A printed nylon wheel rim must be fixed to a steel axle so that it neither works loose nor creeps under the nut. From the axle's end face, taken as zero, its 12 mm hexagon runs 5 mm inward and an M6 thread 14 mm outward. The rim has a hexagonal socket, 22.2 mm across flats, from 5 mm inward to 1.5 mm outward; there a 2.5 mm web begins, with a 12.4 mm hole. An 18 mm washer and a lock nut, tightened to 5 N m, go on last. The motor's peak is 2 N m, in wet grit. 400 of these joining pieces are needed each year.

Nylon under a nut creeps and lets the clamp go, so the clamping path has to be metal throughout. The hub is milled from 6061 and anodised. Both hexagons and the bore are cut in one set-up, so the wheel runs true.

The outer hexagon is 22 mm across flats and is bonded into the rim, where it spreads the 2 N m over a longer lever than the axle's own 12 mm would. The inner socket is 12.05 mm and 4.7 deep, with 2 mm reliefs in its corners, because a round cutter can't leave them sharp. A cone at its mouth leads the axle in.

A 1.5 mm floor bears on the axle's end. From it a 12 mm sleeve passes through the web and ends 0.4 mm beyond it, so the washer lands on metal even if the web prints thick. The nut's 4.2 kN on the sleeve's 75 mm² gives 56 MPa. The washer overlaps the web and keeps the rim on if its bond fails.

CAD program (FreeCAD, mm):

```python
"""Wheel hub. z = 0 is its inner face. Its large hexagon drives the rim; its sleeve passes through the rim's web and carries the washer."""

import math

import FreeCAD as App
import Part
from FreeCAD import Vector

HEX_END_X = 113
HUB_X, HUB_AF, HUB_FLOOR, HUB_SLEEVE_D, HUB_BORE = 108.3, 22, 1.5, 12, 7  # an aluminium hub, bonded into the rim: the nut clamps it to the hexagon's end with 5 N m, and no nylon lies between
HUB_SLEEVE_L = 2.9  # longer than the rim's web and its glue line, so that the washer always lands on the sleeve
HUB_SOCKET_AF = 12.05
HUB_RELIEF = (2, 6.1)
HUB_LEAD = 0.6


def hex_prism(apothem, height):
    radius = apothem / math.cos(math.radians(30))
    angles = [math.radians(60 * i) for i in range(7)]
    points = [Vector(radius * math.cos(a), radius * math.sin(a), 0) for a in angles[:6]]
    return Part.Face(Part.makePolygon(points + points[:1])).extrude(Vector(0, 0, height))


deep, mouth = HEX_END_X - HUB_X, HUB_SOCKET_AF / 2
length = deep + HUB_FLOOR + HUB_SLEEVE_L
hub = hex_prism(HUB_AF / 2, deep + HUB_FLOOR)
hub = hub.fuse(Part.makeCylinder(HUB_SLEEVE_D / 2, length)).removeSplitter()
hub = hub.cut(Part.makeCylinder(HUB_BORE / 2, length + 2, Vector(0, 0, -1)))

# takes the axle's 12 mm hexagon
relief = Part.makeCylinder(HUB_RELIEF[0] / 2, deep, Vector(-HUB_RELIEF[1], 0, 0))
reliefs = [relief.rotated(Vector(0, 0, 0), Vector(0, 0, 1), 60 * i) for i in range(6)]
socket = hex_prism(mouth, deep).multiFuse(reliefs).removeSplitter()
hub = hub.cut(socket)
hub = hub.cut(Part.makeCone(mouth + HUB_LEAD, mouth - HUB_LEAD, 2 * HUB_LEAD))  # lead-in

result = hub.removeSplitter()
Part.show(result)
```
